Job: close the back of a small mechanism, carry the stepper that turns its lead screw, and stop the carriage that the screw drives. Make 5 a year.

Datum: the lead screw's axis, seen from the front; x right, z up.

- Motor behind the plate: NEMA 14, pilot 22 mm and 2 mm high, four M3 threads 4 mm deep on a 26 mm square.
- Two brackets in front, with M3 threads at x -29 and 59.5, z -2.
- The base's rear edge, from z -17.5 to -13.5, lies level with the brackets' faces.
- A ribbon cable passes over the top. Its clamp sits on the rear, with M3 threads at x 23 and 58, z 79.5.
- A glued rubber pad on the front, 10 mm in diameter, at x -12.5, z 30.5.
- The carriage comes within 3 mm of the front face, over the motor's upper screws.
- Thrust: 40 N at the screw, and 40 N back on the pad.

With the motor behind and the carriage close in front, the motor's screws must enter from the front and leave nothing standing there. A 3 mm cap head would be hit, so the four holes are countersunk. A plate 3 mm thick holds the 1.7 mm sink and seats the 2 mm pilot in a 22.2 mm hole.

It is laser-cut from 6061, 137 x 103 mm. The lower edge runs down to z -17.5, so the plate's toe bears on the base's edge when the pad is pushed. The upper edge, at z 85.5, leaves room for the ribbon clamp.

Pad and screw pull against each other over 30.5 mm: 40 x 30.5 = 1220 N mm. Beside the pilot the section is about 115 x 3 mm, so the stress is only 7 MPa. Bracket and clamp holes are 3.4 mm clearance.

The model, in CadQuery:

```python
"""Rear plate. Its origin is on the lead screw's axis, in the rear face; x points right, y up (the brief's z) and z to the front."""

import cadquery as cq

CLEARANCE = {2: 2.4, 2.5: 2.9, 3: 3.4, 4: 4.5}
SINK = {3: 6.8, 4: 9.1}  # countersinks for ISO 10642
FOOT_H = 2
BASE_T = 4
DECK_Z = FOOT_H + BASE_T
BRACKET_UP_HOLE = 11.5
SCREW_X = 75.5
SCREW_Z = 19.5
NEMA14_SPAN = 26
NEMA14_PILOT = 22
REAR_X, REAR_TOP, REAR_T = (10, 147), 105, 3
REAR_BRACKET_X = (46.5, 135)
CLAMP_X, CLAMP_Z, CLAMP_SPAN = 116, 99, 35

REAR_HOLES = [*[(x - SCREW_X, DECK_Z + BRACKET_UP_HOLE - SCREW_Z) for x in REAR_BRACKET_X],
              *[(CLAMP_X + s * CLAMP_SPAN / 2 - SCREW_X, CLAMP_Z - SCREW_Z) for s in (-1, 1)]]
REAR_PILOT_D = NEMA14_PILOT + 0.2

result = (
    cq.Workplane("XY", origin=(REAR_X[0] - SCREW_X, FOOT_H - SCREW_Z, 0))
    .box(REAR_X[1] - REAR_X[0], REAR_TOP - FOOT_H, REAR_T, centered=False)
    .edges("|Z")
    .fillet(1)
    .faces(">Z")
    .workplane(origin=(0, 0, 0))
    .hole(REAR_PILOT_D)
    .pushPoints(REAR_HOLES)
    .hole(CLEARANCE[3])
    .rarray(NEMA14_SPAN, NEMA14_SPAN, 2, 2)
    .cskHole(CLEARANCE[3], SINK[3], 90)
)
```
